While someone bolts an instrument to a rotary table, a hand-operated pin keeps the table from turning. Your bracket holds that pin at the rear of the beam below; 12 a year.

Datum: the table's underside, heights downward, and the beam's vertical rear seat.

- The seat begins 65 below the table and is 290 wide. It has two M8 threads, 40 apart, 99 below the table.
- The pin moves up and down, 44 out from the seat. It comes in a body with an M20 x 1.5 thread 33 long, with a 22 mm hexagon and a 33 mm knob beneath it.
- The pin reaches 12 mm out of the body and should enter the table by 9.
- The turning table must never touch the bracket.

Take 100 N m on the table as the worst push, which is 490 N sideways at the pin. The beam tips over in use, so nothing may work loose.

The pin has to stand close under the table, yet the seat begins 65 mm lower. So the bracket is an angle: a long foot bolted to the seat, with a thick arm at its upper end.

The arm's top lies 3 mm below the table. That is the pin's 12 mm travel less the 9 it must enter, and it keeps the table clear. The arm is 33 thick, so the whole M20 x 1.5 thread is held, and reaches 61 out from the seat, which leaves 7 mm of steel outside the thread.

The foot is 107 long, 12 thick and 60 wide, with two 9 mm holes 96 from the top. The knob clears it by 15.5 mm. Sideways, 490 N at about 100 mm is 49 N m. Shared by screws 40 apart, that makes 1.2 kN each, which M8 takes. Both screws and the thread of the pin's body go in with medium threadlocker, so that they stay tight when the beam tips over.

I mill it in one piece from C45 and blacken it. A welded angle would save metal but could pull the thread out of line with the pin's hole.

CAD program (CadQuery, mm):

```python
"""Table stow bracket. z = 0 lies on the beam's seat and z points out from it; y = 0 is the arm's top, 3 mm below the table, and y points down."""

import cadquery as cq

PIN_THREAD = 20
PIN_BODY = 33
STOW_W = 60
STOW_FOOT_T = 12
STOW_PIN_H = 44
STOW_NOSE = 17
STOW_SCREWS = 40
TABLE_STOW = (96,)
CLEAR = {3: 3.4, 4: 4.5, 5: 5.5, 6: 6.6, 8: 9, 10: 11, 12: 13.5, 16: 17.5}


def stow_screws(rows):
    return [(s * STOW_SCREWS / 2, y) for y in rows for s in (-1, 1)]


def angle_block(width, foot, foot_t, post_t, height):
    """An angle with its seat on z = 0, its post at y = 0 and its foot toward +y."""
    return (
        cq.Workplane("YZ")
        .workplane(offset=-width / 2)
        .polyline([(0, 0), (foot, 0), (foot, foot_t), (post_t, foot_t), (post_t, height), (0, height)])
        .close()
        .extrude(width)
    )


def stow_size(stow):
    return STOW_W, stow[-1] + 11, STOW_FOOT_T, PIN_BODY, STOW_PIN_H + STOW_NOSE


stow = TABLE_STOW

screw_holes = (
    cq.Workplane("XY")
    .pushPoints(stow_screws(stow))
    .circle(CLEAR[8] / 2)
    .extrude(STOW_FOOT_T)
)

# Threads are drawn at the major diameter.
bracket = (
    angle_block(*stow_size(stow))
    .cut(screw_holes)
    .faces("<Y")
    .workplane(origin=(0, 0, STOW_PIN_H))
    .hole(PIN_THREAD, PIN_BODY)
)

result = bracket
```
